A forearm support on an arm trainer swings freely about this fixed pin, which stands out from the left crank. The crank's outer face is the datum; the hole there is 9/16 x 20, left-hand, 14 mm deep. Two ball bearings of 12 mm bore and 8 mm width run on the pin, in a hub whose inner end must stand 38 mm outboard of the datum and which spans 30 mm over both bearings.

A washer and an M8 screw close the outer end, and must not squeeze the bearings. The patient can pull with 300 N, 123 mm outboard of the datum. The pin must be tightened with an ordinary spanner. 150 a year, indoors.

With a single fixed end, the pin is a cantilever, and its root decides the material. The thread ends in a relief 12.3 mm across, cut as a full round of 1 mm radius to spare it a sharp notch. There 300 N x 124 mm = 37 Nm makes about 204 MPa. 42CrMo4, hardened, takes that with reserve for years of reversals.

The pin is turned in one piece. A 20 mm collar bears on the crank and carries the pin out to 38 mm. It steps down to 17 mm in the last millimetre, so that it touches the bearing's inner ring only. Two flats, 17 mm across and 8 mm long, take the spanner.

The 12 mm seat is ground. It is 30.2 mm long for 30 mm of bearings and spacing, so the end washer stops on the pin and leaves 0.2 mm of play. The M8 hole is 15 mm deep and ends well short of the seat's root.

The part in CadQuery (millimetres):

```python
"""Left trough pin."""

import cadquery as cq

BEARINGS = {"6001": (12, 28, 8, 17.1)}  # bore, outside, width, inner ring
TROUGH_HUB = dict(bearing="6001", span=30)
ARM = dict(thread=(14.29, 1.27, 13), relief=1, collar=20, flats=17, step=17, root=0.3, reach=38)  # 9/16 x 20, ISO 6695
ARM.update(pivot=TROUGH_HUB)
PIN_TAP_DEPTH = 15
PIN_FLOAT = 0.2


def seat_length(hub):
    return hub["span"] + PIN_FLOAT


def pin_blank(sizes):
    """From the thread's tip; the relief is a full round, and the bearing seat has a radius at its root."""
    (thread, _, long), r, reach, d = sizes["thread"], sizes["relief"], sizes["reach"], BEARINGS[sizes["pivot"]["bearing"]][0]
    end = reach + seat_length(sizes["pivot"])
    collar, step, root = sizes["collar"], sizes["step"], sizes["root"]
    return (
        cq.Workplane("XZ")
        .moveTo(0, -long)
        .lineTo(thread / 2 - 1, -long)
        .lineTo(thread / 2, 1 - long)
        .lineTo(thread / 2, -2 * r)
        .threePointArc((thread / 2 - r, -r), (thread / 2, 0))
        .lineTo(collar / 2, 0)
        .lineTo(collar / 2, reach - 1)
        .lineTo(step / 2, reach - 1)
        .lineTo(step / 2, reach)
        .lineTo(d / 2 + root, reach)
        .tangentArcPoint((d / 2, reach + root), relative=False)
        .lineTo(d / 2, end - 0.5)
        .lineTo((d - 1) / 2, end)
        .lineTo(0, end)
        .close()
        .revolve(360, (0, 0), (0, 1))
    )


def flats_from(sizes):
    return max(sizes["reach"] - 9, 1)


sizes = ARM

reach = sizes["reach"]
pin = pin_blank(sizes).faces(">Z").workplane(origin=(0, 0, 0)).hole(8, PIN_TAP_DEPTH)

# spanner flats
flats = (
    cq.Workplane("XY", origin=(0, 0, flats_from(sizes)))
    .pushPoints([(0, k * (sizes["flats"] / 2 + 5)) for k in (-1, 1)])
    .box(sizes["collar"], 10, reach - flats_from(sizes), centered=(True, True, False), combine=False)
)

result = pin.cut(flats)
```
